- Two tail castors of a 65 kg laden robot need a rigid seat above its bottom plate.
- Datum: floor under the drive axle's middle; x toward the tail, z up, mm.
- Bottom plate: top at z = 35, M6 screws from below at (94, ±45), (94, ±140), (241, ±40).
- Castors: seat at z = 85, swivels at (175, ±125), four M6 at ±24. The wheel is 65 across with 25 trail and sweeps a radius of 58.
- Body columns stand on top at (175, ±86), each with an 8.5 mm spigot and an M6 bolt from below.
- Two circuit boards lie above, 100 × 84 at (166, −34) and 100 × 64 at (166, 44), with M3 holes 4 from their edges.
- A small battery hangs on the forward side at z = 71, M4 ears at y = ±62.
- Worst load: 260 N on one castor, acting at x = 200.
- Indoors, damp floors; 200 a year.

A hat folded from one sheet gives the raised seat and its feet without welding. I use 3.42 mm mild steel, laser cut, bent and zinc plated, 320 mm wide.

The forward leg stands at x = 111, clear of the castors' sweep, and runs the full width. The rear leg at x = 224 is only 49 mm from the swivels, so a full leg would be struck. It reaches the plate only as a tongue 110 mm wide in the middle. Outside that it stops at z = 62, above the wheel's path, and serves as a stiffening lip.

The lip has to carry the castor back to the tongue. Of 260 N about 205 N falls on that side, 70 mm out: 14.3 N m. The 26 mm lip alone has a section modulus of about 397 mm³, which gives 36 MPa.

Feet and castor seats have 8.7 mm holes for clinch nuts, so every M6 goes in from below. Board and battery holes are tapped in the sheet.

CAD program (build123d, mm):

```python
"""Castor bridge."""

from build123d import *

HEAVY = 3.42
WALL = 3
CLINCH_HOLE = {4: 5.4, 6: 8.7}


def pair(x, y):
    return [(x, -y), (x, y)]


def four(x, y, about=(0, 0)):
    return [(about[0] + i * x, about[1] + j * y) for i in (-1, 1) for j in (-1, 1)]


LENGTH = 550
PAN_TOP = 35
NOSE_CASTOR_X = -175
CASTOR_X = 175
CASTOR_Y = 125
CASTOR_H = 85
CASTOR_PLATE = 60
CASTOR_BOLTS = 24
CARRIER_Y = 120
CARRIER_W = 36
CARRIER_SET = (CASTOR_PLATE - CARRIER_W) / 2
NOSE_CASTORS, TAIL_CASTORS = pair(NOSE_CASTOR_X, CARRIER_Y + CARRIER_SET), pair(CASTOR_X, CASTOR_Y)
CASTORS = NOSE_CASTORS + TAIL_CASTORS
BRIDGE_IN, BRIDGE_OUT, BRIDGE_FOOT, BRIDGE_BOLT, BRIDGE_W, BRIDGE_TONGUE, BRIDGE_LIP_Z = 111, 224, 26, 17, 320, 110, 62
BRIDGE_LINE = [(BRIDGE_IN - BRIDGE_FOOT, PAN_TOP + HEAVY / 2), (BRIDGE_IN, PAN_TOP + HEAVY / 2), (BRIDGE_IN, CASTOR_H + HEAVY / 2),
               (BRIDGE_OUT, CASTOR_H + HEAVY / 2), (BRIDGE_OUT, PAN_TOP + HEAVY / 2), (BRIDGE_OUT + BRIDGE_FOOT, PAN_TOP + HEAVY / 2)]
BRIDGE_FEET = pair(BRIDGE_IN - BRIDGE_BOLT, 140) + pair(BRIDGE_IN - BRIDGE_BOLT, 45) + pair(BRIDGE_OUT + BRIDGE_BOLT, 40)
CASTOR_SCREWS = [p for c in CASTORS for p in four(CASTOR_BOLTS, CASTOR_BOLTS, c)]
BRIDGE_CASTORS = CASTOR_SCREWS[8:]
BRIDGE_MIDDLE = 166
POST_X, POST_Y = 175, 86
TAIL_POSTS = pair(POST_X, POST_Y)
SPIGOT_HOLE = 8.7
RESERVE_EARS = [(-62, 0), (62, 0)]
RESERVE_PLACE = Pos(BRIDGE_IN - HEAVY / 2, 0, 71) * Rot(0, 0, 180) * Plane.YZ.location
BOARD_RIM = 4
POWER_BOARD, POWER_BOARD_AT = (100, 84), (BRIDGE_MIDDLE, -34)
CONTROL_BOARD, BASE_BOARD_AT = (100, 64), (BRIDGE_MIDDLE, 44)


def board_holes(size, about=(0, 0)):
    return four(size[0] / 2 - BOARD_RIM, size[1] / 2 - BOARD_RIM, about)


BASE_PILLARS = board_holes(POWER_BOARD, POWER_BOARD_AT) + board_holes(CONTROL_BOARD, BASE_BOARD_AT)
BRIDGE_TAPS = {3: BASE_PILLARS}


def holes(d, places, on=Location()):
    with Locations(on), Locations(*places):
        Cylinder(d / 2, 2 * LENGTH, mode=Mode.SUBTRACT)


def taps(table):
    for d, places in table.items():
        holes(d, places)


def wall_holes(d, places, on):
    """Holes through the near wall only."""
    with Locations(on), Locations(*places):
        Cylinder(d / 2, 4 * WALL, mode=Mode.SUBTRACT)


def strip(line, t, plane):
    """The section of bent sheet along its middle line; the inside radius is one thickness."""
    with BuildSketch(plane) as section:
        with BuildLine():
            FilletPolyline(*line, radius=1.5 * t)
        trace(line_width=t)
    return section.sketch


with BuildPart() as bridge:
    extrude(strip(BRIDGE_LINE, HEAVY, Plane.XZ), amount=BRIDGE_W / 2, both=True)
    with BuildSketch():  # over the castors the outer leg is only a stiffening lip
        with Locations(*pair(BRIDGE_OUT - HEAVY, BRIDGE_TONGUE / 2 + BRIDGE_W / 2)):
            Rectangle(2 * BRIDGE_FOOT, BRIDGE_W, align=(Align.MIN, Align.CENTER))
    extrude(amount=BRIDGE_LIP_Z, mode=Mode.SUBTRACT)
    holes(CLINCH_HOLE[6], BRIDGE_FEET + BRIDGE_CASTORS)
    holes(SPIGOT_HOLE, TAIL_POSTS)
    taps(BRIDGE_TAPS)
    wall_holes(4, RESERVE_EARS, RESERVE_PLACE)

result = bridge.part
```
